A panelboard's bus bars are clamped between moulded insulators. On top, an earthed steel channel presses on the last moulding, whose web is only 3 mm thick above a live bar. A thin separate layer is wanted between the two, as a cushion and as second insulation should the web crack. Datum: middle of the moulding.
- The moulding's top is flat over 72 × 576 mm; beyond 36 mm either side it slopes away.
- The channel's back is 54 mm wide, 43 mm of it flat, and 510 mm long.
- Five M8 bolts pass through on the long centre line, 114.3 mm apart about the datum.
- A 65 kA fault adds about 7.5 kN at each bolt.
- The bars may run 65 K above room temperature for years.
- 2,000 a year.

What is needed is an insulator that is thin, tough and a little soft. Aramid paper, 0.76 mm thick, takes the bars' heat without softening, as many plastic films would not. It evens out the contact between the hard channel and the moulding. The fault's force presses on it with about 7500 / (114.3 × 43) = 1.5 MPa.

The sheet covers the moulding's whole flat, 72 × 576 mm. It therefore stands out 9 mm beyond the channel on each side and 33 mm at each end, so a crack under the channel's edge is still covered. Any wider, it would hang over the slopes.

Five 9 mm holes pass the M8 bolts with 0.5 mm all round. The corners are rounded to 3 mm. Outline and holes are cut in one stroke with a steel-rule die, a cheap tool for 2,000 flat pieces a year.

The part in FreeCAD (millimetres):

```python
"""Front sheet."""

import FreeCAD as App
import Part
from FreeCAD import Vector


def spaced(count, pitch, middle=0):
    """Evenly spaced places about a middle."""
    return [middle + pitch * (i - (count - 1) / 2) for i in range(count)]


M8_CLEAR = 9
POLE = 38.1
STACK_L = 576
STACK_BOLTS = [(0, y) for y in spaced(5, pitch=3 * POLE)]
FRONT_FLAT = 72
PAPER_T = 0.76
CORNER_R = 3

sheet = Part.makeBox(FRONT_FLAT, STACK_L, PAPER_T, Vector(-FRONT_FLAT / 2, -STACK_L / 2, 0))
upright = [e for e in sheet.Edges if e.BoundBox.ZLength > PAPER_T / 2]
sheet = sheet.makeFillet(CORNER_R, upright)

holes = [Part.makeCylinder(M8_CLEAR / 2, PAPER_T + 2, Vector(x, y, -1)) for x, y in STACK_BOLTS]
sheet = sheet.cut(holes)

result = sheet
Part.show(result)
```
